Six small flanges on a vacuum machine carry feedthroughs and a camera, and each needs a static seal that can be opened for service.

Measured from the port's axis: the fixed face is flat, with a bore of up to 30 mm diameter. The flange is 70 mm across and is held by three M6 screws on a 58.7 mm circle, through 6.6 mm holes. The two faces close metal to metal.

We will cut a groove in the fixed face to suit your seal. Leave at least 3 mm of flat face between groove and bore, and between groove and screw holes. Squeeze should be 20 to 28%.

Outside is room air at 21 to 23 °C; inside, the pressure can be below 1e-4 Pa. Nothing moves once the screws are tight. We build six machines a year, so 36 seals.

Bore and screw holes leave a band from 30 to 52.1 mm diameter. With 3 mm of flat face kept on each side, the groove may run from 36 to 46 mm, so it can be 5 mm wide.

An O-ring suits a static face that is opened now and then. A groove wants about 1.35 times the cord. A 4 mm cord would need 5.4 mm, which is too wide; 3 mm needs 4 mm and fits. I set the ring's middle line at 40 mm diameter, so it is 37 mm inside and 43 mm outside. The air pushes it inward, so it should lie against a groove wall of 37 mm diameter. In a groove 2.3 mm deep the squeeze is 0.7 / 3 = 23%, and the rubber fills 7.1 of 9.2 mm², which leaves it room to spread.

The material is FKM, which gives off little gas in vacuum. For 36 a year I buy a moulded stock size, 37 x 3, and no mould of our own.

The part in CadQuery (millimetres):

```python
"""Flange seal."""

import cadquery as cq

# middle line and cord of the O-ring
path, cord = 40, 3

result = cq.Workplane("XZ").moveTo(path / 2, 0).circle(cord / 2).revolve(360, (0, 0), (0, 1))
```
